Two of these lie on the floor, 260 mm apart between centrelines, and carry a robot column at one end and a carton cradle at the other. We need 600 a year.

Measure from the rear end. Pads 50 mm wide and 240 mm long are welded on top, centred at 410 and 1,801 mm and 5 mm inward of the sill's centreline. A 3 mm deck plate is welded on between 571 and 1,640 mm. One M12 floor anchor near each end is set and tightened from above. Foot plates on the pads cover the sill up to 1,961 mm, and the floor is free up to 2,100 mm.

The column brings a tipping moment of 550 N m, shared by both sills. The whole machine weighs 204 kg and lifts 10 kg. Floors are uneven, so don't count on support along the length. The hall is dry and dusty.

Half of the tipping moment, 275 N m, may have to be carried in bending where the floor is hollow. So may half of the weight, 1,050 N. Even if all of it stood at the column, between anchors 1,960 mm apart, it would add 1,050 x 0.38 x 1.58 / 1.96 = 322 N m, which makes 597 N m. An 80 x 40 x 3 mm box section in S235, laid flat, has a section modulus of 9.2 cm³, so the stress is 65 MPa, and the steel yields at 235 MPa. Its 80 mm width leaves at least 10 mm beside each pad for the weld.

The section is bought as stock, sawn to 2,020 mm and drilled in a jig, so there is no tooling beyond the jig. Each anchor sits 30 mm from an end, the front one 29 mm beyond the foot plate. The lower wall has a 13.5 mm hole for the M12 anchor, and the upper wall a 30 mm hole that lets its 24 mm washer, its nut and the socket through. The nut therefore clamps the lower wall straight to the floor and doesn't crush the box. A socket for the anchor's 19 mm nut is about 26 mm across, so a 25 mm hole, enough for the washer, would be 1 mm too narrow to tighten the nut from above. The 30 mm hole leaves the socket 2 mm all round. The sill is powder-coated after welding.

The model, in build123d:

```python
"""Sill. z runs forward from its rear end, and +y is up.

SILL_FROM and SILL_TO are its front and rear ends in the machine's coordinates; only their distance counts here.
"""

from collections import namedtuple
from functools import cache
from build123d import *

PITCH = {3: 0.5, 4: 0.7, 5: 0.8, 6: 1, 8: 1.25, 10: 1.5, 12: 1.75}
SILL_W = 80
SILL_H = 40
SILL_FROM = -1020
SILL_TO = 1000
SILL_WALL, ANCHOR_INSET = 3, 30
Bore = namedtuple("Bore", "at along d depth kind pitch", defaults=("drill", None))


def chamfered(corners):
    """An outline whose corners (a, b, size) are broken by that size."""
    points = []
    for k, corner in enumerate(corners):
        here = Vector(corner[:2])
        sides = [Vector(corners[(k + step) % len(corners)][:2]) - here for step in (-1, 1)]
        spots = [here + side.normalized() * corner[2] for side in sides] if len(corner) > 2 else [here]
        points += [(round(p.X, 4), round(p.Y, 4)) for p in spots]
    return points


def outline(corners):
    """A face whose corners (x, y, radius) are rounded."""
    with BuildSketch() as sketch:
        with BuildLine():
            Polyline([c[:2] for c in corners], close=True)
        make_face()
        for corner in corners:
            if len(corner) > 2:
                fillet(sketch.vertices().sort_by_distance((*corner[:2], 0))[0], corner[2])
    return sketch.sketch


def turned(profile):
    """The body of an (r, z) profile about the z axis."""
    with BuildPart() as body:
        with BuildSketch(Plane.XZ):
            add(outline(chamfered(profile)))
        revolve(axis=Axis.Z)
    return body.part


def prism(sketch, z0, z1, plane=Plane.XY):
    with BuildPart() as body:
        with BuildSketch(plane.offset(z0)):
            add(sketch)
        extrude(amount=z1 - z0)
    return body.part


def joined(*bodies, less=(), holes=()):
    """Bodies added to each other, less others, then drilled."""
    with BuildPart() as body:
        add(bodies)
        if less:
            add(less, mode=Mode.SUBTRACT)
        drill(holes)
    return body.part


def tap_drill(hole):
    """Size and depth of the drilling under a thread or a reamer."""
    if hole.kind == "ream":
        return hole.d - 0.2, hole.depth + 1
    pitch = hole.pitch or PITCH[hole.d]
    return round(hole.d - pitch + 0.001, 1), hole.depth + 1.6 * pitch


@cache
def hole_body(d, depth, kind, pitch):
    profile = [(0, 0), (d / 2, 0), (d / 2, depth)]
    if kind == "tap":
        core, deep = tap_drill(Bore(None, None, d, depth, kind, pitch))
        profile += [(core / 2, depth), (core / 2, deep)]
    return turned([*profile, (0, profile[-1][1])])


def drill(holes):
    """Takes the holes out of the part that is being built."""
    if holes:
        add([facing(h.at, h.along) * hole_body(*h[2:]) for h in holes], mode=Mode.SUBTRACT)


def facing(at, way):
    return Plane(origin=at, z_dir=way).location


def box_tube(w, h, wall, corner):
    with BuildSketch() as section:
        RectangleRounded(w, h, corner)
        Rectangle(w - 2 * wall, h - 2 * wall, mode=Mode.SUBTRACT)
    return section.sketch


def anchor_holes():
    """For an M12 floor anchor at each end; the upper hole passes the socket for its nut."""
    return [Bore((0, side * SILL_H / 2, z), (0, -side, 0), d, SILL_WALL) for z in (ANCHOR_INSET, SILL_TO - SILL_FROM - ANCHOR_INSET) for side, d in ((1, 30), (-1, 13.5))]


result = joined(prism(box_tube(SILL_W, SILL_H, SILL_WALL, SILL_WALL), 0, SILL_TO - SILL_FROM), holes=anchor_holes())
```
